The fixed pole of a wet solenoid attracts the armature and closes the pressure tube toward the valve body, with oil at 160 bar on both its ends. Measured from the body's end face, positive toward the solenoid, the body has a 19 mm pocket 6 mm deep with a 0.87 mm lead-in, the tube has a 15 mm bore and a 22.9 mm flange that starts at 1.5 mm, the solenoid's housing has a 23 mm seat for flanges from 0 to 4.5 mm, and the armature's 9 mm shim must stop at 24 mm. A 4 mm push pin runs through the middle to the spool, whose 12 mm end reaches −2.5 mm at rest and whose 7 mm stem reaches 7 mm; the seals are O-rings of 1.5 mm cord, and 20,000 poles are needed a year.

This part must conduct flux, seal at both ends and let the push pin through. All of it is round, so it is turned from 11SMnPb30, a magnetic steel that cuts freely, and zinc plated.

Oil presses on 19 mm at one end and 15 mm at the other. The difference, 16 MPa × π/4 × (19² − 15²) = 1.7 kN, holds the flange against the tube. The flange is 1.4 mm thick in a 1.5 mm space. Both seals are radial, so this 0.1 mm of play opens no gap.

Groove floors 1.2 mm from the bores squeeze the cords by 20%. The spigot's groove starts 1.5 mm in, past the pocket's lead-in. The 14.94 mm core leaves only 0.03 mm a side for flux to cross into the tube. Steps of 13 and 8 mm clear the resting spool by 0.5 mm endways; beyond them a 5 mm hole lets oil past the pin and keeps most of the face as iron.

The part in FreeCAD (millimetres):

```python
"""Pole."""

import FreeCAD as App
import Part
from FreeCAD import Vector

EDGE = 0.3  # chamfer on turned ends
STROKE = 3
BODY_L = 64
BORE = 12
POCKET_D = 19
POCKET_DEEP = 6
END = BODY_L / 2
SHOULDER = END - POCKET_DEEP
NECK_D = 7
STEM_L = 9.5
OVERLAP, END_ROOM = STROKE / 2, 0.5  # END_ROOM keeps the resting spool clear of the pole
SPOOL_END = SHOULDER + OVERLAP + END_ROOM
SPIGOT_D = POCKET_D - 0.1  # fits the body's pocket
FLANGE_SEAT_D = 23
FLANGE_D = FLANGE_SEAT_D - 0.1
POLE_PLAY = 0.1
TUBE_AT = 1.5
TUBE_BORE = 15
POLE_D, POLE_FACE_AT, POLE_HOLE, POLE_SPIGOT_L = TUBE_BORE - 0.06, 24, 5, 4.5
SPIGOT_RING_AT = -2.5
POLE_RING_AT = 10.5
GLAND_W = 2
GLAND_DEEP = 1.2
GLANDS = [(POCKET_D - 2 * GLAND_DEEP, SPIGOT_RING_AT), (TUBE_BORE - 2 * GLAND_DEEP, POLE_RING_AT)]
PIN_AT = OVERLAP + SPOOL_END + STEM_L - END
POLE_ROOMS = [(BORE + 2 * END_ROOM, PIN_AT - STEM_L + END_ROOM), (NECK_D + 2 * END_ROOM, PIN_AT + END_ROOM)]


def spigot(length, shoulder=0):
    return [(SPIGOT_D / 2 - EDGE, -length), (SPIGOT_D / 2, EDGE - length), (SPIGOT_D / 2, shoulder)]


POLE_SPIGOT = spigot(POLE_SPIGOT_L, POLE_PLAY)
POLE_CORE = [(FLANGE_D / 2, TUBE_AT), (POLE_D / 2, TUBE_AT), (POLE_D / 2, POLE_FACE_AT - EDGE), (POLE_D / 2 - EDGE, POLE_FACE_AT)]


def half_section(*points):
    corners = [Vector(r, 0, z) for r, z in points]
    return Part.Face(Part.makePolygon(corners + corners[:1]))


def sleeve(outer, inner, length, z):
    base = Vector(0, 0, z)
    return Part.makeCylinder(outer / 2, length, base).cut(Part.makeCylinder(inner / 2, length, base))


section = half_section((0, -POLE_SPIGOT_L), *POLE_SPIGOT, (FLANGE_D / 2, POLE_PLAY), *POLE_CORE, (0, POLE_FACE_AT))
pole = section.revolve(Vector(0, 0, 0), Vector(0, 0, 1), 360)

bottom = Vector(0, 0, -POLE_SPIGOT_L)
for d, z in POLE_ROOMS:
    pole = pole.cut(Part.makeCylinder(d / 2, z + POLE_SPIGOT_L, bottom))
pole = pole.cut(Part.makeCylinder(POLE_HOLE / 2, POLE_FACE_AT + POLE_SPIGOT_L, bottom))
for d, z in GLANDS:
    pole = pole.cut(sleeve(POCKET_D, d, GLAND_W, z - GLAND_W / 2))

result = pole.removeSplitter()
Part.show(result)
```
